We need the dust drawer of a small robot vacuum. Heights are from the floor, x is rearward from the body's axis, in mm.

It slides in from the rear rim, radius 115, to x -10.4, in a tunnel 52.8 wide at its foot and 52.2 at its roof, z 21.9. Rails carry it: tops at z 9.5, inner faces at y ±21.8. Nothing may hang below z 5. Dirty air arrives at the front end through a throat 38 wide, up to z 19.

A filter lid, 51.1 wide and 1.5 thick, closes it, top at z 20.5. It has four sprung clips, 6 wide, at x 16 and 92, barbs to y ±24.2 at z 12.6. Under it hang a 1 mm filter, x 32 to 78, and 3 mm side ribs before and behind. It must seat only one way round.

Users pull the drawer with about 6 N and empty it often. 200,000 a year.

The drawer must hold as much as a low tunnel allows, run on rails and keep its dirt when pulled. I mould it in polypropylene, which gives enough to strip off the core over the four shallow lid catches, 0.25 mm deep.

The section is stepped: 43 mm wide below the rails' tops and 51.5 above, so the step itself is the running ledge. With 1.5 mm walls it holds about 65 ml.

The front wall is cut down to z 12.5 over the throat's 38 mm. Air passes over it and dirt drops behind; nearly 30 ml lies below this weir.

The nose has 1.5 mm lead-ins at the sides and underneath, so it finds the rails. A recess 4 mm deep under the rear end gives a finger its hold. Two small keys at x 76 meet the side ribs of a reversed lid and make it stand high, so the mistake shows.

CAD program (build123d, mm):

```python
"""Dust drawer."""

from functools import cache
from math import radians, tan
from build123d import *

DRAFT = 1
BODY_R = 115
RIM_Z = 5  # ground clearance
THROAT_W = 38
RAIL_Z = 9.5
DRAWER_W, DRAWER_Z, DRAWER_R = 51.5, 20.5, 114.2
PANEL_W, PANEL_Z, KEEL_BLEND = 43, 17.5, 2
NOSE_X, NOSE_LEAD, WEIR_Z, TRAY_WALL = -10.3, 1.5, 12.5, 1.5
FRAME_Z = DRAWER_Z - TRAY_WALL
FILTER_T = 1
CLIPS_X = (16, 92)
CLIP_W = 6
BARB_Y, BARB_Z, BARB_FLANK, LID_CATCH = 24.2, 12.6, 35, 0.25  # 6 N lifts the lid straight off (3 to 8 with the scatter), half that from one end
CLIP_PRELOAD = 0.05  # the barbs are drawn free, this far into the wall, and centre the lid
KEY_X = 76
UP = Align.CENTER, Align.CENTER, Align.MIN


def prism(outline, root, tip, draft=DRAFT, mode=Mode.ADD):
    """Walls, ribs and pockets; the outline is that of the root."""
    neutral = Plane((0, 0, root), z_dir=(0, 0, tip - root))
    solids = [Solid.extrude(Pos(0, 0, root) * face, (0, 0, tip - root)) for face in outline.faces()]
    if draft:
        solids = [s.draft([f for f in s.faces() if abs(f.normal_at().Z) < 0.5], neutral, draft) for s in solids]
    add(solids, mode=mode)


def patch(length, width, *places, r=0):
    """Rectangles with corner radius r about the places."""
    with BuildSketch() as outline:
        with Locations(*places or [(0, 0)]):
            RectangleRounded(length, width, r) if r else Rectangle(length, width)
    return outline.sketch


def span(x0, x1, width, y=0, r=0):
    return patch(x1 - x0, width, ((x0 + x1) / 2, y), r=r)


def patch_pairs(spans, y0, y1):
    with BuildSketch() as pairs:
        for x0, x1 in spans:
            with Locations(((x0 + x1) / 2, (y0 + y1) / 2), ((x0 + x1) / 2, -(y0 + y1) / 2)):
                Rectangle(x1 - x0, y1 - y0)
    return pairs.sketch


def drawer_outline(nose, width, r, lead=0):
    with BuildSketch() as outline:
        add(span(nose, BODY_R + 5, width))
        Circle(r, mode=Mode.INTERSECT)
        fillet(outline.vertices().filter_by_position(Axis.X, nose + lead, BODY_R - 1), 0.8)
        if lead:
            chamfer(outline.vertices().group_by(Axis.X)[0], lead)
    return outline.sketch


GRIP_X, GRIP_L, GRIP_W, GRIP_DEPTH = 104, 9, 24, 4  # finger recess under the drawer
TRAY_Y = DRAWER_W / 2 - TRAY_WALL
BARB_SLOPE, CLIP_LEAN = 1 / tan(radians(BARB_FLANK)), 0.1


def at_clips(profile, width):
    """A profile (y, z) at each of the lid's clips, on both sides."""
    with BuildPart() as bars:
        with BuildSketch(*[Plane.YZ.offset(x) for x in CLIPS_X]):
            Polygon(*profile, align=None)
        extrude(amount=width / 2, both=True)
        mirror(about=Plane.XZ)
    return bars.part


def nose_wedge(z, lead):
    with BuildSketch(Plane.XZ) as wedge:
        Polygon((NOSE_X, z), (NOSE_X + lead, z), (NOSE_X, z + lead), align=None)
    return extrude(wedge.sketch, DRAWER_W, both=True, mode=Mode.PRIVATE)


@cache
def make_dust_drawer():
    keel = drawer_outline(NOSE_X, PANEL_W, BODY_R, NOSE_LEAD)
    with BuildSketch(Plane.YZ) as corners:
        with Locations((0, RIM_Z - 0.1)):
            Rectangle(DRAWER_W, KEEL_BLEND, align=UP[1:])
            RectangleRounded(PANEL_W + 0.1, 3 * KEEL_BLEND, KEEL_BLEND + 0.3, align=UP[1:], mode=Mode.SUBTRACT)
    with BuildPart() as shoulder_leads:
        add(nose_wedge(RAIL_Z, NOSE_LEAD))
        prism(keel, RAIL_Z, RAIL_Z + NOSE_LEAD, 0, Mode.SUBTRACT)
    with BuildPart() as panel:
        prism(drawer_outline(GRIP_X, PANEL_W, BODY_R), RAIL_Z, PANEL_Z)
        fillet(panel.edges().group_by(Axis.Z)[-1], 0.6)
    catch_z, seat_y, wall_y = BARB_Z + 0.2, BARB_Y - CLIP_PRELOAD, TRAY_Y + 0.3
    pad_y = seat_y - LID_CATCH
    with BuildPart() as drawer:
        prism(keel, RAIL_Z, RIM_Z)
        chamfer(drawer.edges().group_by(Axis.Z)[0], 0.6)
        extrude(corners.sketch, BODY_R + 1, both=True, mode=Mode.SUBTRACT)  # rounds the block's lower corners
        prism(drawer_outline(NOSE_X, DRAWER_W, DRAWER_R, NOSE_LEAD), RAIL_Z, DRAWER_Z)
        add(shoulder_leads.part, mode=Mode.SUBTRACT)  # the nose finds the rails from below and from the side
        add(panel.part)
        prism(drawer_outline(NOSE_X - 5, DRAWER_W + 5, DRAWER_R - TRAY_WALL), DRAWER_Z, FRAME_Z, 0, Mode.SUBTRACT)  # seat of the filter frame
        prism(drawer_outline(NOSE_X + TRAY_WALL, 2 * TRAY_Y, DRAWER_R - TRAY_WALL - 0.2), FRAME_Z, RAIL_Z + TRAY_WALL, mode=Mode.SUBTRACT)
        prism(drawer_outline(NOSE_X + TRAY_WALL + 0.3, PANEL_W - 2 * TRAY_WALL, DRAWER_R - TRAY_WALL - 0.5), RAIL_Z + TRAY_WALL, RIM_Z + TRAY_WALL, mode=Mode.SUBTRACT)
        prism(span(NOSE_X - 2, NOSE_X + 4, THROAT_W), FRAME_Z, WEIR_Z, mode=Mode.SUBTRACT)  # dirt comes in over this weir
        prism(patch(GRIP_L + 2 * TRAY_WALL, GRIP_W + 2 * TRAY_WALL, (GRIP_X, 0), r=3 + TRAY_WALL), RIM_Z, RIM_Z + GRIP_DEPTH + TRAY_WALL, 3)
        prism(patch(GRIP_L, GRIP_W, (GRIP_X, 0), r=3), RIM_Z, RIM_Z + GRIP_DEPTH, 3, Mode.SUBTRACT)
        add(at_clips([(wall_y, catch_z), (seat_y, catch_z), (pad_y, catch_z + LID_CATCH * BARB_SLOPE), (pad_y + CLIP_LEAN, FRAME_Z - 1),
                      (TRAY_Y, FRAME_Z), (wall_y, FRAME_Z)], CLIP_W + 2))  # pads under which the lid's barbs catch
        prism(patch_pairs([(KEY_X - 0.6, KEY_X + 0.6)], TRAY_Y - 2.7, wall_y), RAIL_Z + TRAY_WALL, FRAME_Z - FILTER_T - 0.3)  # a reversed lid stands high on these keys
    return drawer.part


result = make_dust_drawer()
```
